A lead-acid cell has five positive plates, each a metal grid filled with bought paste. The grid holds the paste and leads its current to a strap. Heights run from the grid's bottom edge, widths from its centre line.

- Plates stand at 4.16 mm pitch between negatives 1.8 mm thick. Two 1.2 mm plies of mat in each gap are to be squeezed by 20 to 25%.
- The mat is 175 mm wide, reaches a height of 234 mm and must overhang the plate by at least 4 mm at the sides and top.
- The strap is cast on at heights of 236 to 241 mm. It covers 61 to 85 mm from the centre line, on one side.
- Current: 95 A a cell, so 19 A a grid.
- Paste must cover the wires on both faces and stay locked in.
- Sulphuric acid; the foundry cannot pour lead.
- 1.5 million a year.

Pitch and squeeze settle the thickness: at 2.9 mm the gap is 1.81 mm, so the mat is squeezed by 25%. The overhang settles the outline at 166 x 230 mm.

The grid is cast in zinc, in a two-part die parted at mid-thickness, with 20° of draft both ways. This draft gives each of the 112 windows a waist that locks the paste in. The wires are 2 mm thick, so 0.45 mm of paste covers them on each face. The frame is heavier: 3.5 mm wide at mid-thickness, and as thick as the plate.

A 14 mm wide lug, 73 mm off centre, enters the strap by 3.5 mm. Its section of about 39 mm² carries 19 A at 0.5 A/mm².

Zinc fails one requirement outright: sulphuric acid dissolves it. These castings serve only for assembly without the acid-wet paste, and a working cell needs the grid in a lead alloy.

CAD program (FreeCAD, mm):

```python
"""Positive grid."""

from math import radians, tan
import FreeCAD as App
import Part
from FreeCAD import Vector

PLATE_W = 166
PLATE_H = 230
POSITIVE_T = 2.9
FRAME, COLUMNS, ROWS, GRID_DRAFT = 3.5, 8, 14, 20
POSITIVE_WIRE = (2.2, 2)  # width and thickness
LUG_Y, LUG_W, LUG_H = 73, 14, 9.5

half, (wire_w, wire_t) = POSITIVE_T / 2, POSITIVE_WIRE
field_w, field_h = PLATE_W - 2 * FRAME, PLATE_H - 2 * FRAME
step_w, step_h = (field_w + wire_w) / COLUMNS, (field_h + wire_w) / ROWS


def drafted_block(width, height, x, y, draft, bottom=0):
    """Block from bottom up to the grid's face; width and height are those in the middle plane."""
    slope = tan(radians(draft))
    x1, y1 = width / 2 - bottom * slope, height / 2 - bottom * slope
    x2, y2 = width / 2 - half * slope, height / 2 - half * slope
    # A wedge tapers along Y, so it is turned to stand along Z
    wedge = Part.makeWedge(-x1, bottom, -y1, -y2, -x2, x1, half, y1, y2, x2)
    wedge.rotate(Vector(0, 0, 0), Vector(1, 0, 0), 90)
    wedge.translate(Vector(x, y, 0))
    return wedge


# Stands on a grid's top bar, near one corner.
lug = drafted_block(
    LUG_W, LUG_H + FRAME / 2, LUG_Y, PLATE_H + (LUG_H - FRAME / 2) / 2, GRID_DRAFT
)

# A frame with a lug, and thinner wires in its middle plane; each window has a waist that locks the paste in
field = drafted_block(field_w, field_h, 0, PLATE_H / 2, -GRID_DRAFT, bottom=wire_t / 2)
windows = [
    drafted_block(
        step_w - wire_w,
        step_h - wire_w,
        (column - (COLUMNS - 1) / 2) * step_w,
        PLATE_H / 2 + (row - (ROWS - 1) / 2) * step_h,
        -GRID_DRAFT,
    )
    for column in range(COLUMNS)
    for row in range(ROWS)
]
upper = (
    drafted_block(PLATE_W, PLATE_H, 0, PLATE_H / 2, GRID_DRAFT)
    .cut(field)
    .cut(Part.makeCompound(windows))
    .fuse(lug)
)
lower = upper.mirror(Vector(0, 0, 0), Vector(0, 0, 1))
result = upper.fuse(lower).removeSplitter()
Part.show(result)
```
